- Shuts the hole through which a buoy's hollow float is filled with foam, for good.
- The float is polyethylene with a 4 mm wall. The hole is 20 across, in its flat underside.
- A soft foam pad, 4 mm thick when squeezed, lies on the same face. Its edge passes 12 mm from the hole's middle, and may be pressed in by up to 3 mm.
- The joint must keep water from the foam under 1 m of water, and through frost and summer sun.
- No load but that pressure, about 3 N on the hole.
- 80 a year.

Hardly any glue holds on polyethylene, so the plug is polyethylene too and is welded on with a hot plate. At 80 a year it is turned from rod, which needs no tool of its own.

The shank is 19 across and 4 long, and ends flush with the inside of the wall. It has 0.5 of play all round in the hole of 20. A shank of 20 has none: it can jam there, the more so as melt from the weld swells into the hole, and hold the flange off its weld face, which then leaks. A flange of 28 gives a weld face 4 wide all round, and still 3.5 at its narrowest if the shank lies against one side of the hole. It stands 2 proud and reaches 2 over the edge of the foam pad, which gives way there. Edges are broken by 0.5.

The part in FreeCAD (millimetres):

```python
"""Fill plug."""

import FreeCAD as App
import Part
from FreeCAD import Vector

FLOAT_WALL = 4
FILL_D = 20  # the float's hole
FILL_PLAY = 0.5  # all round the shank, for the melt that swells into the hole
FILL_FLANGE_D = 28
FILL_FLANGE = 2
FILL_EDGE = 0.5


def turned(*points):
    """A body of revolution about z, from its (radius, height) outline."""
    outline = [Vector(x, 0, z) for x, z in points]
    face = Part.Face(Part.makePolygon(outline + outline[:1]))
    return face.revolve(Vector(0, 0, 0), Vector(0, 0, 1), 360)


r, flange, edge = FILL_D / 2 - FILL_PLAY, FILL_FLANGE_D / 2, FILL_EDGE

result = turned(
    (0, -FILL_FLANGE),
    (flange - edge, -FILL_FLANGE),
    (flange, edge - FILL_FLANGE),
    (flange, 0),
    (r, 0),
    (r, FLOAT_WALL - edge),
    (r - edge, FLOAT_WALL),
    (0, FLOAT_WALL),
)
Part.show(result)
```
